- Clamps the rim of a regulator's 0.08 mm metal diaphragm and stops the plate that presses on it.
- Heights run upward from the diaphragm's rim.
- Below the rim is the body's lip, 18.5 mm inside and 20.8 mm outside. Between rim and centre, the diaphragm has a fold standing 0.3 mm high.
- The bonnet screws down over the ring: 20.92 mm bore, clamping face at 5 mm with a 15 mm hole through it.
- The plate goes in from above. It has a 10 mm foot up to 2.75 mm, then a 16.5 mm disc up to 4.8 mm. It must be able to fall 0.25 mm and no further.
- With no outlet pressure, the plate lands with up to 137 N of spring force.
- Surroundings: dry air, -10 to 60 °C; the gas stays under the diaphragm.
- 1,000 are needed a year.

If the bonnet bore directly on the diaphragm, tightening it would scrub the foil. This ring lies between them and takes the rubbing on its upper face. It is 20.8 mm outside, like the lip, and 5 mm high.

Underneath, an 18.5 mm recess matches the lip's opening, so the rim is gripped from the same diameter on both faces. The recess is 0.8 mm deep and leaves 0.5 mm above the fold.

An inward web ends in a ledge at 2.5 mm, 0.25 mm below the plate's disc, and this sets the stroke. Its 10.2 mm hole clears the foot by 0.1 mm a side; the 16.9 mm bore above clears the disc by 0.2 mm. The web is 1.7 mm thick. Even with all 137 N at its inner edge, 3.35 mm from the wall, bending is about 18 MPa.

Turning from bar cuts all these steps on one axis. 303 is enough away from the gas and machines quickly; the ring is passivated.

The model, in FreeCAD:

```python
"""Stop ring."""

import FreeCAD as App
import Part
from FreeCAD import Vector

EDGE = 0.3
PLAY = 0.2
DOME_ROOM = 0.8
REG_RIM_D = 20.8
REG_CHAMBER_D = 18.5
REG_CLAMP_H = 5
DISC_D = 16.5
PAD_D = 10
LEDGE_Z = 2.5


def steps(*rows, start=0):
    """Diameters along z, each given with the height at which it ends."""
    cylinders = []
    for d, end in rows:
        cylinders.append(Part.makeCylinder(d / 2, end - start, Vector(0, 0, start)))
        start = end
    return cylinders


def circles(piece, d):
    """The round edges of this diameter."""
    return [e for e in piece.Edges
            if isinstance(e.Curve, Part.Circle) and abs(e.Curve.Radius - d / 2) < 1e-4]


ring = Part.makeCylinder(REG_RIM_D / 2, REG_CLAMP_H)
for bore in steps((REG_CHAMBER_D, DOME_ROOM), (PAD_D + PLAY, LEDGE_Z), (DISC_D + 2 * PLAY, REG_CLAMP_H)):
    ring = ring.cut(bore)
ring = ring.makeChamfer(EDGE, circles(ring, REG_RIM_D))

result = ring
Part.show(result)
```
